A flameproof motor's cable leaves sideways through a gland. This socket carries the gland and becomes part of the motor's steel housing.

Datum: the socket's axis, which crosses the motor's axis at right angles. Heights are along the motor's axis, in mm.

- Housing: 120 diameter up to +4, then 76 diameter up to +28. A 14 mm hole on the datum axis leads inside.
- The gearbox cover's face lies at −31.
- Gland: M24 × 1.5, stub 12 long, collar 29 diameter, facing away from the motor. Its cable is 9 thick and splits into thirteen cores.
- The joint to the housing must be permanent and pressure-tight all round.
- Group I firedamp, with knocks from passing loads.
- 80 a year.

The socket's axis lies just below a step in the housing, so a plain tube would meet one diameter and miss the other. I turn a stout barrel of 52 mm from S355, which welds well to a steel housing, then mill its inner end to both shapes. The lower part saddles the 120 mm step. The upper part reaches over it to 77 mm, leaving 0.5 mm at the smaller diameter for the weld's root.

At 52 mm it stays inside both height limits and leaves 14 mm of metal round the thread. The outer end stands 89 mm from the motor's axis. The M24 × 1.5 thread is 14 deep, so the 12 mm stub seats with eight pitches engaged, and the thread ends 15 mm short of the housing's step. Behind it the 22.5 bore runs straight through, with room to fan out the cores. A shallow groove circles the barrel near its mouth.

CAD program (CadQuery, mm):

```python
"""Cable barrel.

z runs outward along the socket's axis, from the motor's axis; y runs along the motor's axis, with the brief's heights.
COVER_OUT, STEP_TOP, CAP_TOP and BARREL_AXIS count from a plane 186 below the brief's datum.
"""

import cadquery as cq

EDGE = 0.5  # lead-in chamfer of turned pieces
STEP_D, STEP_TOP, CAP_D = 120, 190, 76
BARREL_D, BARREL_AXIS, BARREL_END, BARREL_SEAM = 52, 186, 89, (50.5, 80, 82)
ROOT_GAP = 0.5
GLAND_THREAD = (24, 1.5)
GLAND_DRILL = 22.5
GLAND_DEPTH = 14

start = 26
seam_d, seam_low, seam_high = BARREL_SEAM

seam = (
    cq.Workplane("XY", origin=(0, 0, seam_low))
    .circle(BARREL_D / 2 + 1)
    .circle(seam_d / 2)
    .extrude(seam_high - seam_low)
)
step = cq.Workplane("XZ", origin=(0, STEP_TOP - BARREL_AXIS, 0)).circle(STEP_D / 2).extrude(STEP_D)
cap = cq.Workplane("XZ").circle(CAP_D / 2 + ROOT_GAP).extrude(CAP_D, both=True)

barrel = (
    cq.Workplane("XY", origin=(0, 0, start))
    .circle(BARREL_D / 2)
    .extrude(BARREL_END - start)
    .faces(">Z")
    .chamfer(EDGE)
    .faces(">Z")
    .workplane()
    .cboreHole(GLAND_DRILL, GLAND_THREAD[0], GLAND_DEPTH)  # M24 x 1.5
    .cut(seam)
    .cut(step)
    .cut(cap)
)

result = barrel
```
